An action camera of 120 g is strapped on top of this part, which floats on rubber above the nose of a racing quadcopter. The bracket of the pilot's own camera hangs beneath it.

Positions in mm: x from the centre line, y aft from the midpoint of the rotors.

- Four dampers at (±17, -118.5) and (±17, -75.5), with necks 6.4 across and 1.5 long, to be gripped without play.
- Bracket: two M2 screws from above at (±14.5, -107.5). On the centre line it reaches back to y = -97.8.
- Strap: 15 wide, passing under the part and behind the bracket.
- Load: 3.6 N downward at full thrust.
- 3,000 a year, flown outdoors.

The strap and the bracket compete for the same space. Behind the bracket I end the strap slots at y = -81.8, which leaves 16 mm for a 15 mm strap. The slots are 2.5 mm wide and stand 34 mm apart.

The damper necks ask for a 1.5 mm plate, and at 3.6 N that is ample, so it is routed from phenolic laminate like any flat sheet part. Holes of 6 mm squeeze the 6.4 mm necks. The bracket's screws get 2.2 mm holes.

The outline spreads to about 55 x 54 mm, just enough to surround the dampers, and is notched at front and back between them. A five-pointed window and four 3.2 mm holes lie in the middle.

The part in build123d (millimetres):

```python
"""Camera tray."""

import math
from build123d import *

DECK_T = 1.5
M3_HOLE, M2_HOLE = 3.2, 2.2
OUTLINE_R = 3
STRAP_SLOT = 2.5
TRAY_OUTLINE = [(11, -115.5), (12, -124), (21.5, -124), (27.5, -114), (23, -70), (12, -70), (10.5, -76), (4, -82)]
TRAY_SLOT = ((17, -83), (17, -102.5))  # takes a 15 mm strap, which passes behind the lens hanger
TRAY_HOLES = [(8, -86.5), (8, -93)]
TRAY_SCREW = (14.5, -107.5)
STAR_Y, STAR_TIP, STAR_ROOT, STAR_R = -104, 10, 3.2, 0.55  # a five-pointed window
DAMPERS = [(17, -118.5), (17, -75.5)]
DAMPER_HOLE = 6


def both(*points):
    """Points of the left side with their twins on the right."""
    return [(side * x, y) for x, y in points for side in (1, -1)]


def whole(half):
    """A symmetric outline from its left half."""
    return half + [(-x, y) for x, y in reversed(half) if x]


def rounded(points, radius):
    """A face with straight edges and rounded corners."""
    area = sum(a[0] * b[1] - b[0] * a[1] for a, b in zip(points, points[1:] + points[:1]))
    face = Face(Wire.make_polygon(points if area > 0 else points[::-1]))
    return face.fillet_2d(radius, face.vertices()) if radius else face


def cut_slots(slots, width):
    for (x, y0), (_, y1) in slots:
        with Locations(*both((x, (y0 + y1) / 2))):
            SlotCenterToCenter(abs(y1 - y0), width, rotation=90, mode=Mode.SUBTRACT)


def cut_holes(points, d):
    with Locations(*points):
        Circle(d / 2, mode=Mode.SUBTRACT)


star = [(r * math.sin(k * math.pi / 5), STAR_Y - r * math.cos(k * math.pi / 5)) for k, r in enumerate((STAR_TIP, STAR_ROOT) * 5)]
with BuildPart() as tray:
    with BuildSketch():
        add(rounded(whole(TRAY_OUTLINE), OUTLINE_R))
        add(rounded(star, STAR_R), mode=Mode.SUBTRACT)
        cut_slots([TRAY_SLOT], STRAP_SLOT)
        cut_holes(both(*TRAY_HOLES), M3_HOLE)
        cut_holes(both(TRAY_SCREW), M2_HOLE)
        cut_holes(both(*DAMPERS), DAMPER_HOLE)
    extrude(amount=DECK_T)

result = tray.part
```
